- Two identical pinions run in one internal ring gear in an underwater glider. One turns the battery cage; the other turns the sensor that reads its angle.
- Ring gear: 144 teeth to the full circle, cut only where the pinions run; module 1, 20°, hard-anodised aluminium. Ratio 8:1.
- Shaft: 4 mm with a flat 0.5 mm deep, 16 mm long from the motor's mounting face, which is the datum.
- A fixed web fills 0 to 4 mm. The ring's teeth lie from 11 to 15.5 mm. A turning plate starts at 19 mm.
- Torque: 0.55 N m working, about 0.8 N m peak.
- Slow, reversing, up to 400° each way from the middle; dry, no sea water.
- Eight a year.

An 8:1 ratio to 144 teeth means 18 teeth, and puts the shaft 63 mm from the ring's centre.

At 0.8 N m the tooth force is 0.8 / 0.009 = 89 N. Only the ring's 4.5 mm face shares it, so bending stress is about 89 / (4.5 × 1 × 0.31) = 64 MPa. Brass C360 bears that without hardening, and it turns and hobs cleanly. With no sea water near, brass on a steel shaft is safe.

The teeth are 8 mm wide, from 10 to 18 mm off the datum. They overlap the ring's face at both sides, so its axial position need not be exact, and they stay 1 mm clear of the turning plate.

The hub faces the motor. It is 14 mm across and 5.5 mm long, stands 0.5 mm off the web, and takes an M3 set screw on the flat. It stays below the tooth roots, so the hob can run out over it.

The model, in build123d:

```python
"""Roll pinion. Z = 0 is the free end of the teeth, 18 mm from the motor's mounting face; Z points back toward the motor."""

import math
from build123d import *

MODULE = 1
GEARMOTOR_SHAFT = (4, 16)
PINION_TEETH = 18
BACKLASH = 0.14
PINION_HUB_D = 14
PINION_HUB_L = 5.5
PINION_W = 8
DOWN = (Align.CENTER, Align.CENTER, Align.MAX)


def polar(radius, angle):
    return radius * math.cos(math.radians(angle)), radius * math.sin(math.radians(angle))


def radial(radius, z, angle):
    """A place whose Z points away from the axis."""
    return Rot(0, 0, angle) * Pos(radius, 0, z) * Rot(0, 90, 0)


def half_section(corners, start=0):
    """A sketch to revolve. Corners are (radius, station); a third item is a chamfer, a fillet if "round" follows, or "arc" on a point midway along one."""
    points = []
    for before, here, after in zip(corners[-1:] + corners[:-1], corners, corners[1:] + corners[:1]):
        p = Vector(here[0], here[1] - start)
        if len(here) == 2 or here[2] == "arc":
            points.append((p, len(here) == 3))
            continue
        u, v = [(Vector(q[0], q[1] - start) - p).normalized() for q in (before, after)]
        if len(here) == 3:
            points += [(p + u * here[2], False), (p + v * here[2], False)]
        else:
            half = math.radians(u.get_angle(v)) / 2
            reach, rise = here[2] / math.tan(half), here[2] / math.sin(half) - here[2]
            points += [(p + u * reach, False), (p + (u + v).normalized() * rise, True), (p + v * reach, False)]
    with BuildSketch(Plane.XZ) as sketch:
        with BuildLine():
            for (a, a_mid), (b, b_mid), (c, _) in zip(points, points[1:] + points[:1], points[2:] + points[:2]):
                if b_mid:
                    ThreePointArc(a, b, c)
                elif not a_mid:
                    Line(a, b)
        make_face()
    return sketch.sketch


def plain_hole(d, depth):
    Cylinder(d / 2, depth, align=DOWN, mode=Mode.SUBTRACT)


def involute(teeth, radius):
    """Half the angle that a tooth of nominal thickness takes at this radius."""
    unwound = lambda angle: math.tan(angle) - angle
    base = MODULE * teeth / 2 * math.cos(math.radians(20))
    return math.degrees(math.pi / 2 / teeth + unwound(math.radians(20)) - unwound(math.acos(min(base / radius, 1))))


def gear_outline(teeth):
    """Involute teeth, 20 degrees; one points along X."""
    pitch_r, thin = MODULE * teeth / 2, math.degrees(BACKLASH / 2 / (MODULE * teeth))
    root, tip = pitch_r - 1.25 * MODULE, pitch_r + MODULE
    foot = max(root, pitch_r * math.cos(math.radians(20)))
    flank = lambda r, k, side: polar(r, 360 * k / teeth + side * (involute(teeth, r) - thin))
    with BuildSketch() as sketch:
        with BuildLine():
            for k in range(teeth):
                for side in (-1, 1):
                    ThreePointArc(*[flank(r, k, side) for r in (foot, (foot + tip) / 2, tip)])
                    if foot > root:
                        Line(flank(root, k, side), flank(foot, k, side))
                RadiusArc(flank(tip, k, -1), flank(tip, k, 1), -tip)
                RadiusArc(flank(root, k, 1), flank(root, k + 1, -1), -root)
        make_face()
    return sketch.sketch


def gear_corners(teeth, width, bore, hub_d, hub_l):
    """The blank: teeth from z = 0, then the hub."""
    tip, blend = MODULE * (teeth + 2) / 2, min(1, MODULE * (teeth / 2 - 1.25) - hub_d / 2 - 0.1)  # the blend at the hub stays under the roots
    return [(bore / 2, 0, 0.3), (tip, 0), (tip, width), (hub_d / 2, width, blend), (hub_d / 2, width + hub_l, 0.3), (bore / 2, width + hub_l, 0.3)]


def spur_gear(teeth, width, bore, hub_d, hub_l):
    with BuildPart() as gear:
        revolve(half_section(gear_corners(teeth, width, bore, hub_d, hub_l)), Axis.Z)
        extrude(gear_outline(teeth), amount=width + hub_l, mode=Mode.INTERSECT)
        with Locations(radial(hub_d / 2 + 1, width + hub_l / 2, 180)):
            plain_hole(3, hub_d / 2 + 1)
    return gear.part


ROLL_PINION = (PINION_TEETH, PINION_W, GEARMOTOR_SHAFT[0], PINION_HUB_D, PINION_HUB_L)

result = spur_gear(*ROLL_PINION)
```
